Installers need the wire colour order in front of them while they punch down cables at the back of a patch panel. The label that shows it goes on a moulded ABS cover, on a flat area 87 mm long between the cable tie prongs and 17.8 mm high between rounded edges. Cables are laid across it and rub on it. It serves six ports, in dry rooms from -10 to 60 °C, and 200,000 are used a year.

PET film with its own adhesive suits the smooth ABS and stands rubbing better than paper would. It is 0.2 mm thick and is cut on a steel-rule die, which is cheap for a plain outline.

At 16.5 mm high the label uses as much of the flat as it safely can, because the colour order needs the room; it leaves 0.65 mm at each long edge. The die holds the height to about ±0.25 mm, which is 0.125 mm at each edge, and a hand places the label to about ±0.5 mm, so an edge can stray 0.625 mm and still lie on the flat. A height of 17.5 mm would let the colour order be printed 6% larger, but would leave only 0.15 mm: an edge could then hang almost 0.5 mm over the rounding, where cables would catch and lift it. Its length of 70 mm leaves 8.5 mm to the prongs at each end. The corners have a radius of 1.5 mm, since cables dragged across a sharp corner would soon lift it.

The model, in OpenSCAD:

```openscad
// Label. Self-adhesive wiring label.

$fn = 96;

label = [70, 16.5];  // the height keeps the long edges off the cover's rounding
label_t = 0.2;
label_r = 1.5;

linear_extrude(label_t)
    offset(r = label_r)
        square([label[0] - 2 * label_r, label[1] - 2 * label_r], center = true);
```
